Eight air channels cross from a fixed sleeve into a shaft that swings by 180°. This is the turning half of that joint. Datum: the shaft's end face, Z away from it.

- Shaft: centring bore 17 mm, 3.5 deep; M5 threads at radius 13, at 90° and 270°; eight 4.2 mm air holes at radius 13, each with an O-ring of 4.5 x 1 mm in a pocket round its mouth, which seals against this part's flat foot; a 14 mm cable way in the middle.
- Fixed sleeve: 36.3 mm bore, floor at Z 69. Ring channels, 2.9 wide, every 7 mm from Z 7.5 to 56.5. In that order they feed the holes at 20, 200, 60, 240, 120, 300, 160 and 340°.
- Nine O-rings of 2 mm cord sit in the sleeve, in 39.3 mm grooves, from Z 4 to 60. They are pushed over this part at assembly.
- Up to 8 bar, possibly damp air.
- 300 a year.

Nine rubber rings rub on this surface in damp air, so I turn it from 420 stainless steel, harden it and grind it where they run.

At 35.9 mm it clears the sleeve by 0.2 all round and leaves the rings 1.7 mm for a 2 mm cord, 15 % of squeeze. The top ring ends at Z 61, so a length of 62.5 supports it and still has room for a slim chamfer. That chamfer opens the rings as the sleeve slides on.

Each channel is a 4.2 mm drilling from the shaft's end, just past its own ring, with a 3 mm port to the side. The rings pass over these ports at assembly, so each mouth is countersunk by 0.4 mm.

Two M5 screws run the full length between the channels, with about 2 mm of wall. A 3 mm spigot centres the spindle on the shaft.

The model, in CadQuery:

```python
"""Union spindle. The turning half of the air union: one drilling and one port for each ring channel, countersunk to spare the seals."""

from math import radians, tan
import cadquery as cq

HOUSING_H = 93
HOUSING_TOP = HOUSING_H / 2
PINION_TOP = 45.5
CABLE_BORE = 14
CHANNEL_R, CHANNEL_D = 13, 4.2
CHANNEL_ANGLES = (20, 200, 60, 240, 120, 300, 160, 340)
SPINDLE_D, SPINDLE_L, SPINDLE_SPIGOT, SPINDLE_PORT_D = 35.9, 62.5, (17, 3), 3
SPIGOT_EDGE = 0.3
SEAL_LEAD_IN = 1.2
PORT_EDGE = 0.4
RING_FIRST = 6.5
RING_PITCH = 7
RINGS = [RING_FIRST + k * RING_PITCH for k in range(len(CHANNEL_ANGLES))]
JIG_POINT = 118  # a twist drill's point, which cuts into the drilling that it meets


def turned(profile):
    """A turned piece, from the (diameter, z) corners of its half section."""
    return (
        cq.Workplane("XZ")
        .polyline([(d / 2, z) for d, z in profile])
        .close()
        .revolve(360, (0, 0, 0), (0, 1, 0))
    )


def point_length(d):
    return d / 2 / tan(radians(JIG_POINT / 2))


SPINDLE_SCREWS = [(0, CHANNEL_R), (0, -CHANNEL_R)]
SPINDLE_RINGS = [z + HOUSING_TOP - PINION_TOP for z in RINGS]
SPINDLE_PILOT = SPINDLE_SPIGOT[0] - 0.05


def channel_drilling(depth):
    """A drilling up from the shoulder, at angle 0."""
    return (
        cq.Workplane("XZ")
        .polyline([
            (CHANNEL_R, 0),
            (CHANNEL_R - CHANNEL_D / 2, 0),
            (CHANNEL_R - CHANNEL_D / 2, depth),
            (CHANNEL_R, depth + point_length(CHANNEL_D)),
        ])
        .close()
        .revolve(360, (CHANNEL_R, 0, 0), (CHANNEL_R, 1, 0))
    )


def port(ring):
    """A countersunk port from the outside into the drilling, at angle 0."""
    return (
        cq.Workplane("XY", origin=(0, 0, ring))
        .polyline([
            (SPINDLE_D / 2, 0),
            (SPINDLE_D / 2, SPINDLE_PORT_D / 2 + PORT_EDGE),
            (SPINDLE_D / 2 - PORT_EDGE, SPINDLE_PORT_D / 2),
            (CHANNEL_R, SPINDLE_PORT_D / 2),
            (CHANNEL_R - point_length(SPINDLE_PORT_D), 0),
        ])
        .close()
        .revolve(360, (0, 0, 0), (1, 0, 0))
    )


spindle = turned([
    (CABLE_BORE, -SPINDLE_SPIGOT[1]),
    (SPINDLE_PILOT - 2 * SPIGOT_EDGE, -SPINDLE_SPIGOT[1]),
    (SPINDLE_PILOT, SPIGOT_EDGE - SPINDLE_SPIGOT[1]),
    (SPINDLE_PILOT, 0),
    (SPINDLE_D, 0),
    (SPINDLE_D, SPINDLE_L - SEAL_LEAD_IN),
    (SPINDLE_D - SEAL_LEAD_IN, SPINDLE_L),
    (CABLE_BORE, SPINDLE_L),
])
spindle = (
    spindle.faces(">Z")
    .workplane(origin=(0, 0, SPINDLE_L))
    .pushPoints(SPINDLE_SCREWS)
    .hole(5.3)
)
for angle, ring in zip(CHANNEL_ANGLES, SPINDLE_RINGS):
    spindle = spindle.cut(channel_drilling(ring + 2).rotate((0, 0, 0), (0, 0, 1), angle))
    spindle = spindle.cut(port(ring).rotate((0, 0, 0), (0, 0, 1), angle))

result = spindle
```
